A vertical robot arm hangs on a toothed belt, and each end of that belt is held in a clamp on the arm. I need the upper half of the clamp.

The lower half is a flat base 47.6 mm wide. Measure from the inner face of the lug across its end; the base runs 56 mm from there. Ribs 1.3 mm high stand on it and fill the gaps between the belt's teeth. The belt is 25 mm wide, and its back lies 1.5 mm above the ribs. Four M5 screws pass beside the belt into the arm, 28 mm apart along it and 33 mm across; at mid-adjustment they stand 15 and 43 mm from the lug. To tension the belt, base, belt and your part shift together by up to 8 mm along it while the screws stay put.

Belt pull peaks at 900 N, and the sloping tooth flanks try to lift the belt off its ribs with about 410 N. Four per robot, 1,200 a year, in slightly oily air.

The ribs take the belt's pull; this part only has to stop the teeth from climbing out. A channel 25.2 mm wide and 2.8 mm deep does that. Its depth equals rib height plus belt back, so the cover closes metal to metal on the base with the belt held down, and the screws can be tightened fully without crushing it.

I saw it from 6.35 mm mild steel flat bar, 50.8 mm wide, so only the channel and slots need milling. Above the belt 3.55 mm remains. Spread over the belt's width, the lift gives 410 × (2 × 33 - 25) / 8 = 2,100 N mm, and 2,100 / (56 × 3.55² / 6) = 18 MPa.

The four slots are 5.5 by 13.5 mm, which is M5 clearance plus the 8 mm of tensioning. The cover is 56 mm long, like the base, and sits 1 mm clear of the lug. Zinc plating keeps rust off.

CAD program (build123d, mm):

```python
"""Clamp cover.

Origin: in the middle of the belt's back, 1 mm from the lug's inner face; x runs along the belt away from the lug, z away from the arm.
"""

import math
from collections import namedtuple
from build123d import *

FLAT_BAR = 6.35
Thread = namedtuple("Thread", "pitch clear sunk cap button key")
THREADS = {3: Thread(0.5, 3.4, 6.5, 5.5, 5.7, 2.5), 4: Thread(0.7, 4.5, 8, 7, 7.6, 3), 5: Thread(0.8, 5.5, 9.5, 8.5, 9.5, 4),
           6: Thread(1, 6.6, 11, 10, 10.5, 5), 8: Thread(1.25, 9, 14, 13, 14, 6)}
Flange = namedtuple("Flange", "square pilot circle thick shaft shaft_l key screw")
FLANGE_80 = Flange(80, 70, 90, 8, 19, 35, 6, "Cap screw M5x20")  # 750 W servo flange
Reducer = namedtuple("Reducer", "name flange length ratio nose circle shaft shaft_l key pulley_at")
REDUCER_80 = Reducer("Reducer 80", FLANGE_80, 45, 5, ((70, 33), (48, 50)), 90, 20, 89, 6, 73)
BELT_BACK = 1.5
RIB_H = 1.3
Pulley = namedtuple("Pulley", "name teeth belt reducer")
LIFT_PULLEY = Pulley("Lift pulley", 30, 25, REDUCER_80)
TENSION_TRAVEL = 8
BELT_CHANNEL = (0.2, BELT_BACK + RIB_H)
CLAMP_COVER_W = 50.8
CLAMP_GRIP = 55
CLAMP_SCREWS = (33, (14, 42))
CUT = Mode.SUBTRACT


def about(size, middle=0):
    return middle - size / 2, middle + size / 2


def rounded(corners, closed=True):
    """For each corner (a, b) or (a, b, radius): where its arc starts, its middle and its end; the bare point if it is sharp."""
    points, out = [Vector(*c[:2]) for c in corners], []
    for i, (corner, p) in enumerate(zip(corners, points)):
        if len(corner) < 3 or not corner[2]:
            out.append([p])
            continue
        back, on = (points[i - 1] - p).normalized(), (points[(i + 1) % len(points)] - p).normalized()
        half = math.acos(back.dot(on)) / 2
        leg, rise = corner[2] / math.tan(half), corner[2] / math.sin(half) - corner[2]
        out.append([p + back * leg, p + (back + on).normalized() * rise, p + on * leg])
    return out


def outline(corners, *windows):
    """A face with straight sides and rounded corners."""
    def wire(corners):
        turns, edges = rounded(corners), []
        for turn, following in zip(turns, turns[1:] + turns[:1]):
            if len(turn) == 3:
                edges.append(Edge.make_three_point_arc(*turn))
            if (following[0] - turn[-1]).length > 1e-6:
                edges.append(Edge.make_line(turn[-1], following[0]))
        return Wire(edges)
    face = Face(wire(corners), [wire(w) for w in windows])
    return face if face.normal_at().Z > 0 else -face


def frame(a, b, r=0):
    return [(a[0], b[0], r), (a[1], b[0], r), (a[1], b[1], r), (a[0], b[1], r)]


def rect(a, b, r=0):
    return outline(frame(sorted(a), sorted(b), r))


def slot(length, width, a=0, b=0):
    return rect(about(length, a), about(width, b), min(length, width) / 2)


def pad(axis, sections, span, mode=Mode.ADD):
    """Sketches the sections across an axis (x: y and z; y: x and z; z: x and y) and extrudes them over the span."""
    lo, hi = sorted(span)
    plane = {"x": Plane.YZ.offset(lo), "y": Plane.XZ.offset(-hi), "z": Plane.XY.offset(lo)}[axis]
    with BuildSketch(plane) as sketch:
        add(sections)
    extrude(sketch.sketch, amount=hi - lo, dir=plane.z_dir, mode=mode)


def pocket(axis, sections, span):
    pad(axis, sections, span, CUT)


def block(x, y, z, mode=Mode.ADD):
    pad("z", rect(x, y), z, mode)


def clamp_slots():
    width = THREADS[5].clear
    return [slot(width + TENSION_TRAVEL, width, x, y) for x in CLAMP_SCREWS[1] for y in about(CLAMP_SCREWS[0])]


with BuildPart() as cover:
    span = -BELT_CHANNEL[1], FLAT_BAR - BELT_CHANNEL[1]
    block((0, CLAMP_GRIP + 1), about(CLAMP_COVER_W), span)
    block((0, CLAMP_GRIP + 1), about(LIFT_PULLEY.belt + BELT_CHANNEL[0]), (span[0], 0), CUT)
    pocket("z", clamp_slots(), span)

result = cover.part
```
